This piece joins two linear guides at right angles: the horizontal guide block that carries a mill's carriage, and the foot of the vertical rail in front of it. Apart from the thrust along the beam, the cutting loads pass through it, and the joint must not loosen with time.

Centre of the piece as datum. Block behind: four M3 threads, 4 deep, 20 apart across and 25 apart in height. Rail in front: 33 wide and lying flat on the piece, with two M4 screws 18 apart at mid-height. The screws are 8 long, and their heads seat 3.7 above the rail's foot. Block and rail are 6 apart, and a 6 mm panel surrounds the piece; it can be cut out to suit.

Load: 20 N at a cutter 112 below the centre, and 330 N there if a motor stalls with the cutter jammed. Dry air, wood dust. We build 50 a year.

A joint that must stay tight for years cannot have wood in the clamp, because wood creeps. So this is a 6 mm steel plate, 32 x 44 mm, laser-cut from S235, then drilled, countersunk, tapped and blackened.

The rail lies flat over the block's screws, so their heads have to vanish. Countersinks of 9.4 mm put the M3 heads 1.3 mm below the face. An M3 x 8 screw then reaches 8 - 4.7 = 3.3 mm into the 4 mm threads; with a flush head it would reach only 2 mm.

The cutter's moment is 20 x 0.112 = 2.2 N m. Over 25 mm that is 90 N, or 45 N on each of two screws. A jammed cutter makes it about 740 N a screw, or 150 MPa in an M3 thread, which steel screws bear.

Two M4 threads go right through at ±9 mm. The rail's screws enter them by 8 - 3.7 = 4.3 mm and stop short of the block. Corners of 2 mm radius let the plate drop into its opening.

CAD program (CadQuery, mm):

```python
"""Saddle plate. Steel, let into the carriage's front: it joins the X guide block to the Z rail with no wood between them.

The origin is the centre of the face that lies on the block; y points up in the machine, and z toward the rail.
"""

import cadquery as cq

T = 6                       # steel; block and rail are this far apart
M3_HOLE = 3.4
BLOCK_HOLES = (20, 25)      # across, in height
WIDE_ROWS = 18
SADDLE = (32, 44)           # under the Z rail
SINK_D = 9.4


plate = (
    cq.Workplane("XY")
    .box(*SADDLE, T, centered=(True, True, False))
    .edges("|Z")
    .fillet(2)
    .faces(">Z")
    .workplane(origin=(0, 0, T))
    .pushPoints([(-WIDE_ROWS / 2, 0), (WIDE_ROWS / 2, 0)])
    .hole(4)  # M4
    .faces(">Z")
    .workplane(origin=(0, 0, T))
    .rarray(*BLOCK_HOLES, 2, 2)
    .cskHole(M3_HOLE, SINK_D, 90)
)

result = plate
```
